A robot's battery is a drawer in an aluminium sleeve, and this cap closes the end that goes in first. The sleeve is 220 mm wide and 62 mm high with 2.5 mm walls, and has a step 8 mm wide and 12 mm deep in each upper corner. From the sleeve's end, its centreline and its underside: M4 threads lie 104 mm to each side, at heights 6 and 44, and a 3 mm foam gasket round the opening should be squeezed to 2.2. Round the threads the sleeve is solid from 99.5 mm off the centreline outward, at heights 0 to 11 and 35 to 50, and its cells begin 29 mm in. A 40 x 16 mm plug faces forward at height 29, with screws 28 mm to each side and a 68 x 24 mm flange that seals against the cap's front. Two rubber stops, 20 x 45 mm, meet the cap 16 mm ahead of the sleeve, 90 mm to each side at height 29. A full-speed collision can load the pair with about 9 kN. The drawer enters guides with 1 mm of play a side, often in rain. We build 100 a year.

At 100 a year, with hollows, feet and a tapered front in one piece, sintered PA12 needs no tool.

Four hard feet touch the sleeve at the screws and hold the rest of the cap 2.2 mm off, so the gasket's squeeze doesn't depend on how hard the screws are turned. A spigot with 2.5 mm walls goes 26 mm into the sleeve and stiffens the long face against the gasket's push.

The cap is solid behind the rubber stops, which lead the blow toward the feet. Those have about 240 mm² in all, so 9 kN presses them with 38 MPa. That is close to what sintered nylon bears, and a collision test has to settle it.

The front tapers in by 4 mm at 20 degrees and finds the guides despite their 1 mm of play. The plug sits in a 40.4 x 16.4 mm opening in a 3 mm wall. Dyeing the cap black is the only finish.

The part in CadQuery (millimetres):

```python
"""Battery nose, placed as in the robot: the sleeve's centreline is at x = 0, its end at y = 86 and its underside at z = 207, and the cap's front looks to -y."""

import math
import cadquery as cq

SIDES = (-1, 1)
WALL = 3
PRINT_WALL = 2.5
BATTERY_HALF, BATTERY_YS, BATTERY_Z, BATTERY_TOP = 110, (70, 398), 207, 269
SLEEVE_YS, SLEEVE_WALL, REBATE, PORT_X, PORT_ZS = (86, 386), 2.5, (8, 12), 104, (213, 251)  # the rebates keep the pack from going in upside down
CAP_GAP = 2.2
CAP_GRIP = 8
LEAD_IN = 4
LEAD_IN_ANGLE = 20
NOSE_SPIGOT = 26  # it stiffens the pack's nose, which bows by 0.1 of the gasket's squeeze of 0.8
STOP_PAD, STOP_PAD_X = (20, 45, 10), 90  # the pair gives 2 kN/mm, and stops the pack from 8 km/h in 4 mm
PLUG = (40, 16)
PLUG_Z = 236
CLEAR = {3: 3.4, 4: 4.5, 5: 5.5, 6: 6.6, 8: 9, 12: 12.5}

BATTERY_SCREWS = [(s * PORT_X, z) for s in SIDES for z in PORT_ZS]
PLUG_SCREWS = [(s * 28, PLUG_Z) for s in SIDES]


def block(xs, ys, zs):
    size = [abs(b - a) for a, b in (xs, ys, zs)]
    return cq.Workplane("XY", origin=(min(xs), min(ys), min(zs))).box(*size, centered=False)


def holes(places, d, back, depth):
    """Cylinders that run from y = back towards the front."""
    return cq.Workplane("XZ", origin=(0, back, 0)).pushPoints(places).circle(d / 2).extrude(depth)


LEDGE_TOP, PORT_INSIDE = BATTERY_TOP - REBATE[1], BATTERY_HALF - REBATE[0] - SLEEVE_WALL


def sleeve_outside(inset=0):
    """The battery's section, from corners (x, z, radius)."""
    side, neck_x = BATTERY_HALF - inset, BATTERY_HALF - REBATE[0] - inset
    half = [
        (side, BATTERY_Z + inset, 3),
        (side, LEDGE_TOP - inset, 2),
        (neck_x, LEDGE_TOP - inset, 1),
        (neck_x, BATTERY_TOP - inset, 3),
    ]
    corners = half + [(-x, z, radius) for x, z, radius in reversed(half)]
    sketch = cq.Sketch().polygon([(x, z) for x, z, _ in corners + corners[:1]])
    for x, z, radius in corners:
        sketch = sketch.reset().vertices(cq.selectors.NearestToPointSelector((x, z, 0))).fillet(radius)
    return sketch.reset()


def sleeve_prism(front, back):
    return cq.Workplane("XZ", origin=(0, back, 0)).placeSketch(sleeve_outside()).extrude(back - front)


def cap_lands(front, back):
    """An end cap's four feet on the sleeve: they take the screws' pull and the stop's push, and set the gasket's squeeze."""
    feet = cq.Workplane("XY")
    for s in SIDES:
        for zs in ((BATTERY_Z, PORT_ZS[0] + 2), (PORT_ZS[1] - 6, LEDGE_TOP)):
            feet = feet.add(block((s * (PORT_X - 1.5), s * BATTERY_HALF), (front, back), zs))
    return sleeve_prism(front, back).intersect(feet.combine())


def spigot_section(inset, front, back):
    """A rounded block that lies inset from the sleeve's inside."""
    return block(
        (inset - PORT_INSIDE, PORT_INSIDE - inset),
        (front, back),
        (BATTERY_Z + SLEEVE_WALL + inset, BATTERY_TOP - SLEEVE_WALL - inset),
    ).edges("|Y").fillet(3)


face_y, knee = SLEEVE_YS[0] - CAP_GAP, BATTERY_YS[0] + LEAD_IN / math.tan(math.radians(LEAD_IN_ANGLE))
tip_y, floor_y = SLEEVE_YS[0] + NOSE_SPIGOT, BATTERY_YS[0] + WALL

cap = (
    cq.Workplane("XZ", origin=(0, knee, 0))
    .placeSketch(sleeve_outside(), sleeve_outside(LEAD_IN).moved(cq.Location((0, 0, knee - BATTERY_YS[0]))))
    .loft(ruled=True)
    .union(sleeve_prism(knee, face_y))
    .union(cap_lands(face_y, SLEEVE_YS[0]))
)

# the spigot in the sleeve, the hollow in it, and the cap's screws' holes
cap = (
    cap.union(spigot_section(0.3, face_y, tip_y))
    .cut(spigot_section(0.3 + PRINT_WALL, floor_y, tip_y))
    .cut(holes(BATTERY_SCREWS, CLEAR[4], SLEEVE_YS[0], CAP_GRIP))
    .cut(holes(BATTERY_SCREWS, 7.6, SLEEVE_YS[0] - CAP_GRIP, 50))
)

for s in SIDES:  # solid behind the stop's pads
    cap = cap.union(
        block(
            (s * (STOP_PAD_X - STOP_PAD[0] / 2), s * (PORT_INSIDE - PRINT_WALL)),
            (floor_y, face_y),
            (BATTERY_Z + 2 * SLEEVE_WALL, BATTERY_TOP - 2 * SLEEVE_WALL),
        )
    )

plug = (
    cq.Workplane("XZ", origin=(0, floor_y, PLUG_Z))
    .rect(PLUG[0] + 0.4, PLUG[1] + 0.4)
    .extrude(WALL)
    .edges("|Y")
    .fillet(2)
)
cap = cap.cut(plug).cut(holes(PLUG_SCREWS, CLEAR[4], floor_y, 8))

result = cap
```
